Each side of a tracked mower stands on four rollers in a row. This beam holds them and carries that side of the machine. The datum is the line of the roller axles, midway along.

- Axles at 143 and 429 mm either side of the middle, each 142 mm long and held by an M12 bolt from each end.
- Rollers: 68 mm radius, nearly as wide as their axles are long.
- The rubber track's inner face runs 67 mm below the axles and is 180 mm wide; mud and stones ride on it.
- On top, 86 mm above the axles: frame legs 383 mm ahead and 370 mm behind, on feet 56 mm long that cover only the inner 41 mm of the beam's width, a track tensioner 206 to 437 mm ahead, and lugs for a top roller 7 mm ahead. The drive's plate joins the inner side, from 372 mm behind.
- Worst load: half the machine, 1,700 N, on any one roller.
- 600 a year, outdoors.

The rollers need a cheek on both sides and the legs need a flat top, so the natural shape is a channel, open downward. I laser-cut it from 4 mm S235 and fold it twice. Its cheeks are 142 mm apart inside, to take the axles, and 150 mm outside, within the track's width. The top clears the rollers by 14 mm.

The lower edge follows the work. Round each axle hole is a lobe of 36 mm radius, which stays 31 mm above the track. Between them the edge rises in arches to 7 mm below the axle line, so mud can fall out sideways.

An arch is the shallowest section, 93 mm deep. With 1,700 N midway between the legs, 753 mm apart, the moment is 320 N m and the stress about 18 MPa. Lengthwise, stiffness and welding set the 4 mm, not strength. The axle holes are 12.5 mm, cut with the outline so that all four line up.

Crosswise, the top sheet alone is too weak. The legs stand at the inner edge, so the outer cheek's half of the load, 850 N, would reach them through the top sheet, 107 mm from cheek to foot. That is 91 N m. Even spread over 200 mm of sheet it would give 171 MPa and leave S235 a margin of only 1.4 for jolts and welds. So there is a rib at each foot, 6 mm thick and 40 mm deep, welded across under the top and to both cheeks, 355 mm ahead and 342 mm behind. Its top corners are rounded to fit the folds. The rib alone bears the 91 N m at 57 MPa, a margin of 4.1, and it clears the rollers by 14 mm.

CAD program (OpenSCAD, mm):

```openscad
// Track beam. Origin midway between the road rollers' axles.

$fn = 180;
eps = 0.01;

PLATE = 4;
BELT_T = 14;
TREAD_H = 14;
ROLLER_R = 68;
ROLLER_PITCH = 286;
BEDDING = 0.8;  // the weight beds the rollers in the rubber
ROLLER_Z = TREAD_H + BELT_T + ROLLER_R - BEDDING;
ROLLER_Y = [for (k = [0:3]) (k - 1.5) * ROLLER_PITCH];
AXLE_HOLE = 12.5;
BEAM_W = 150;
BEAM_TOP = 181;
BEAM_END = 437;
BEAM_LOBE = 36;
BEAM_ARCH = 88;
BEAM_RIB_T = 6;  // across the beam, at the legs' feet
BEAM_RIB_H = 40;
BEAM_RIB_Y = [-355, 342];

w = BEAM_W / 2;
top = BEAM_TOP - ROLLER_Z;
arch = 150;
lobes = [for (k = [0:3]) each concat(
    k > 0 ? [[ROLLER_Y[k] - ROLLER_PITCH / 2, BEAM_ARCH - ROLLER_Z - arch, -arch]] : [],
    [[ROLLER_Y[k], 0, BEAM_LOBE]])];

function polar(r, degrees, about = [0, 0]) =
    [about[0] + r * cos(degrees), about[1] + r * sin(degrees)];

// The direction in which a taut line leaves circle a for circle b.
function leave(a, b) =
    atan2(b[1] - a[1], b[0] - a[0])
    - acos((a[2] - b[2]) / norm([b[0] - a[0], b[1] - a[1]]));

// The points where the line wraps circle c, from angle start to angle end.
function wrap_points(c, start, end) =
    let (turn = (((end - start) % 360) + 360) % 360 - (c[2] < 0 ? 360 : 0),
         n = max(1, ceil(abs(turn) * $fn / 360)))
    c[2] == 0 ? [[c[0], c[1]]]
              : [for (i = [0:n]) polar(c[2], start + turn * i / n, c)];

// The face inside a taut line round circles [u, v, r], anticlockwise; r = 0 is a corner, a negative r a hollow.
module around(circles) {
    n = len(circles);
    polygon([for (k = [0:n - 1])
        let (before = circles[(k + n - 1) % n], c = circles[k], after = circles[(k + 1) % n])
        each wrap_points(c, leave(before, c), leave(c, after))]);
}

// A block from bottom to top, with its upper corners rounded.
module round_topped(half_width, bottom, top, r) {
    hull() {
        translate([-half_width, bottom])
            square([2 * half_width, 1]);
        for (side = [-1, 1])
            translate([side * (half_width - r), top - r])
                circle(r);
    }
}

// The section of the folded sheet; the inside radius of the bends is PLATE.
module folded() {
    difference() {
        round_topped(w, -2 * BEAM_LOBE, top, 2 * PLATE);
        round_topped(w - PLATE, -2 * BEAM_LOBE - 1, top - PLATE, PLATE);
    }
}

module side_profile() {
    difference() {
        union() {
            around(concat(lobes, [
                [BEAM_END, top - 3 * PLATE, 0],
                [-BEAM_END, top - 3 * PLATE, 0]
            ]));
            translate([-BEAM_END, 0])
                square([2 * BEAM_END, top + PLATE]);
        }
        for (y = ROLLER_Y)
            translate([y, 0])
                circle(d = AXLE_HOLE);
    }
}

module beam() {
    intersection() {
        rotate([90, 0, 0])
            linear_extrude(2 * (BEAM_END + 2 * BEAM_LOBE), center = true)
                folded();
        rotate([90, 0, 90])
            linear_extrude(2 * BEAM_W, center = true)
                side_profile();
    }
    // ribs, drawn 1 into the sheet where they are welded
    for (y = BEAM_RIB_Y)
        translate([-(w - PLATE + 1), y - BEAM_RIB_T / 2, top - PLATE - BEAM_RIB_H])
            cube([BEAM_W - 2 * PLATE + 2, BEAM_RIB_T, BEAM_RIB_H + 1]);
}

beam();
```
